The hub joins a centrifuge rotor to its motor shaft at 12,000 rpm; 1,000 a year. Heights are from its lower face.

- Shaft: cone 12 mm wide at 0, taper 1 in 10 on diameter; cross pin needing a slot 3.2 × 27.5 mm, 4 mm deep; M10 × 1 tip at 21.5.
- Clamping nut: 18 mm foot, 6 mm high, on an 18 × 1 mm washer whose underside is at 15.5. It clamps with 2.5 kN.
- Collar: M20 × 1, 8 mm long, its head resting at 34.
- Rotor body: 25 mm bore, plate from 27.5 to 33, four M5 × 16 screws on a 35 mm circle, 45° from the slot.
- Cover: 44.65 mm press bore, standing at height 4.
- Code ring: 34 mm bore, 46.5 mm outside, top face at 1; three 2 mm pins on a 39.5 mm circle, one in line with the slot, reach 4 mm in.

Everything here has to run true to the cone, so pilot, shoulder, shank, spigot and cone are turned in one chucking, from 303 stainless, which cuts freely.

The pilot is 24.97 mm across, 0.03 mm under the body's bore, and the shoulder beside it takes the plate. The shank is 45 mm, which gives the cover its press, above a 46.5 mm flange on which the cover stands. A 1 mm spigot centres the code ring.

Inside, a 19 mm chamber gives the nut's foot 0.5 mm all round. Its floor at 15.5 mm takes the washer. The M20 thread runs 9.5 mm deep, past the collar's 8 mm.

The screws reach 16 - 5.5 = 10.5 mm into the hub; their holes are tapped 14 mm and drilled 17 mm deep, so the tap has chip room. The driver slot has round ends and is milled in one pass width.

The model, in build123d:

```python
"""Hub. Origin: middle of the lower face."""

from math import radians, tan
from build123d import *

EDGE = 0.3
DRILL_ANGLE = 118
PLATE = 5.5
PILOT_D, PILOT_PLAY = 25, 0.03  # centres the body on the hub
SCREWS = 4
SCREW_CIRCLE = 35
HUB_H, FLANGE_D, FLANGE_TOP, PILOT_PROUD = 27.5, 46.5, 4, 1
CONE_D, CONE_L, GROOVE_L, GROOVE_W = 12, 15.5, 27.5, 3.2
TAPER, GROOVE_DEPTH = 1 / 10, 4
SPIGOT_H = 1  # centres the code ring
HUB_D, ROOM_D = 45, 19  # shank inside the cover, and room for the nut's foot
TAP_DRILL, TAP_DEPTH, TAP_DRILL_DEPTH, PIN_HOLE_DEPTH = 4.2, 14, 17, 6.5
COLLAR_THREAD, COLLAR_PITCH, COLLAR_L = 20, 1, 8  # M20 x 1, set with threadlocker
THREAD_CHAMFER = 0.7
RING_BORE = 34
PINS = 3
PIN_CIRCLE = 39.5
SCREW_D = 5
PIN_D = 2
POINT = 0.5 / tan(radians(DRILL_ANGLE / 2))  # height of a drill's cone, in diameters
HUB_TOP = HUB_H + PLATE + PILOT_PROUD
HUB_THREAD_L = COLLAR_L + 1.5 * COLLAR_PITCH


def section(*corners):
    """A half section in the XZ plane through corners (r, z) or (r, z, fillet)."""
    with BuildSketch(Plane.XZ) as sketch:
        Polygon(*[corner[:2] for corner in corners], align=None)
        for r, z, *radius in corners:
            if radius:
                fillet(sketch.vertices().sort_by_distance((r, z, 0))[0], *radius)
    return sketch.sketch


def drilled(d, start, depth):
    """The section of a blind hole with the drill's point; a negative depth goes down."""
    tip = start + depth + POINT * d * (1 if depth > 0 else -1)
    return section((0, start), (d / 2, start), (d / 2, start + depth), (0, tip))


def screw_places():
    return PolarLocations(SCREW_CIRCLE / 2, SCREWS, 45)


def pin_places():
    return PolarLocations(PIN_CIRCLE / 2, PINS)


pilot, thread = (PILOT_D - PILOT_PLAY) / 2, COLLAR_THREAD / 2
with BuildPart() as hub:
    revolve(section((CONE_D / 2 + EDGE, 0), (RING_BORE / 2 - EDGE, 0), (RING_BORE / 2, EDGE), (RING_BORE / 2, SPIGOT_H),
                    (FLANGE_D / 2 - EDGE, SPIGOT_H), (FLANGE_D / 2, SPIGOT_H + EDGE), (FLANGE_D / 2, FLANGE_TOP), (HUB_D / 2, FLANGE_TOP),
                    (HUB_D / 2, HUB_H - EDGE), (HUB_D / 2 - EDGE, HUB_H), (pilot, HUB_H), (pilot, HUB_TOP - EDGE), (pilot - EDGE, HUB_TOP),
                    (thread + THREAD_CHAMFER, HUB_TOP), (thread, HUB_TOP - THREAD_CHAMFER), (thread, HUB_TOP - HUB_THREAD_L), (ROOM_D / 2, HUB_TOP - HUB_THREAD_L),
                    (ROOM_D / 2, CONE_L), ((CONE_D - CONE_L * TAPER) / 2, CONE_L), ((CONE_D - EDGE * TAPER) / 2, EDGE)))
    with BuildSketch():
        SlotOverall(GROOVE_L, GROOVE_W)
    extrude(amount=GROOVE_DEPTH, mode=Mode.SUBTRACT)
    tap_hole = revolve(drilled(TAP_DRILL, HUB_H, -TAP_DRILL_DEPTH), mode=Mode.PRIVATE)
    pin_hole = revolve(drilled(PIN_D, 0, PIN_HOLE_DEPTH), mode=Mode.PRIVATE)
    with screw_places():
        add(tap_hole, mode=Mode.SUBTRACT)
        with Locations((0, 0, HUB_H)):
            Hole(SCREW_D / 2, TAP_DEPTH)
    with pin_places():
        add(pin_hole, mode=Mode.SUBTRACT)

result = hub.part
```
